Datum: the spindle's axis at the case's front face; y rearward, z up.

- Houses the spindle of a small CNC lathe in two 6004 bearings (20 x 42 x 12), from y = 2 to 14 and from 64.2 to 76.2. Drilling pushes the spindle rearward with 150 N.
- Stands on a riser, 53.3 wide and 76.2 long, whose top is at z = -44. From it rise a 12.7 mm pin at y = 38.1, 15 mm high, and a round-ended key lying crosswise, 4.76 wide, 38.1 long and 2.4 high, centred at y = 52.
- The pin has a 45 degree groove, 6 mm above the riser, by which the case is to be drawn down.
- A motor bracket hangs on the right side from two 10-32 screws at y = 25.2 and 54.2, z = -4. It must bear 100 N on the motor.
- A bearing cover, held by two 2-56 screws on a 23.8 mm radius, closes the front.
- 200 a year.

Both bearings must share one axis, so their 41.99 mm seats are bored in line in one piece. A 36 mm bore between them leaves shoulders. The front shoulder takes the drilling thrust directly.

The outside is the same along its whole length, so a sawn 6061-T6 extrusion gives it, with milling only where it seats and is drilled. It is 53.3 wide and 68.5 high, with 5.7 mm of wall beside the bearings and 3.5 mm above.

A 17 mm deep hole takes the pin and leaves 9 mm under the bore. The 1/4-20 hole for a cone-point screw enters from the left, 7.5 mm above the riser. That is 1.5 mm above the groove's middle, so the cone bears on the upper flank and pulls the case down.

The bracket's threads run through into the 36 mm bore, between the bearings, through about 9 mm of wall. Anodising is masked at seats and threads.

The model, in build123d:

```python
"""Headstock case."""

import math
from build123d import *

INCH = 25.4
DOWN = (0, 0, -1)
LEFT = (-1, 0, 0)
RIGHT = (1, 0, 0)
FRONT = (0, -1, 0)
REAR = (0, 1, 0)
FROM_TOP = (Align.CENTER, Align.CENTER, Align.MAX)
EDGE = 0.3  # broken edges and lead-ins
RING_FIT = 0.01  # interference of a bearing's ring
THREAD = {"2-56": (2.18, 0.454, 1.75), "5-40": (3.18, 0.635, 2.55), "6-32": (3.51, 0.794, 2.7), "8-32": (4.17, 0.794, 3.4),
          "10-32": (4.83, 0.794, 4.05), "1/4-20": (6.35, 1.27, 5.1), "3/8-24": (9.53, 1.058, 8.5), "3/4-16": (19.05, 1.588, 17.5)}
TAP_LEAD = 3  # pitches of drilled hole under a blind thread
CASE_W = 53.3
CASE_L = 3 * INCH
CASE_BELOW = 44
CASE_ABOVE = 24.5
CASE_R = 7
PIVOT_Y = CASE_L / 2
PIVOT_D = 12.7
PIVOT_UP = 15
PIVOT_GROOVE = 6
KEY_Y, KEY_W, KEY_L = 52, 4.76, 38.1
KEYWAY_DEEP = KEY_W / 2 + 0.1
CONE_SCREW_DROP = 1.5  # the screw's height above the groove's middle: its point stays clear of the groove's floor, even when the riser's top is skimmed on assembly to set the spindle's height
BEARING_D = 42
BEARING_W = 12
BEARING_IN = 2
CASE_BORE = 36
BEARING_SEAT = BEARING_D - RING_FIT
COVER_SCREW_R = 23.8
COVER_TAP = 5
COVER_SCREWS = [(s * COVER_SCREW_R * math.sqrt(0.5),) * 2 for s in (1, -1)]
LEG_HOLES = (22, 51)
LEG_HOLE_Z = -4


def facing(point, way, across=None):
    """A place whose z axis points that way."""
    return Location(Plane(point, x_dir=across, z_dir=way))


def sink(d, depth, lead_in=0):
    """A flat-bottomed hole from each active location, with a chamfered mouth."""
    Cylinder(d / 2, depth, align=FROM_TOP, mode=Mode.SUBTRACT)
    if lead_in:
        Cone(d / 2, d / 2 + lead_in, lead_in, align=FROM_TOP, mode=Mode.SUBTRACT)


def tap(size, depth, through=False):
    """A tapped hole from each active location; a blind one is drilled on under its thread."""
    d, pitch, drill = THREAD[size]
    sink(d, depth)
    if not through:
        sink(drill, depth + TAP_LEAD * pitch)


PIVOT_BORE_L = PIVOT_UP + 2
CONE_SCREW_Z = PIVOT_GROOVE + CONE_SCREW_DROP

with BuildPart() as case:
    with BuildSketch(Plane.XZ) as section:
        with Locations((0, -CASE_BELOW)):
            Rectangle(CASE_W, CASE_BELOW + CASE_ABOVE, align=(Align.CENTER, Align.MIN))
        fillet(section.vertices().group_by(Axis.Y)[-1], CASE_R)
    extrude(amount=-CASE_L)
    with Locations(facing((0, 0, 0), FRONT)):
        sink(CASE_BORE, CASE_L)
        sink(BEARING_SEAT, BEARING_IN + BEARING_W, EDGE)
    with Locations(facing((0, CASE_L, 0), REAR)):
        sink(BEARING_SEAT, BEARING_W, EDGE)
    with Locations(*[facing((x, 0, z), FRONT) for x, z in COVER_SCREWS]):
        tap("2-56", COVER_TAP)
    with Locations(facing((0, PIVOT_Y, -CASE_BELOW), DOWN)):
        sink(PIVOT_D, PIVOT_BORE_L, EDGE)
    with BuildSketch(Plane.XY.offset(-CASE_BELOW)):
        with Locations((0, KEY_Y)):
            SlotOverall(KEY_L + 0.2, KEY_W + 0.02)
    extrude(amount=KEYWAY_DEEP, mode=Mode.SUBTRACT)
    with Locations(facing((-CASE_W / 2, PIVOT_Y, CONE_SCREW_Z - CASE_BELOW), LEFT)):
        tap("1/4-20", CASE_W / 2, through=True)
    with Locations(*[facing((CASE_W / 2, CASE_L - y, LEG_HOLE_Z), RIGHT) for y in LEG_HOLES]):
        tap("10-32", CASE_W / 4, through=True)

result = case.part
```
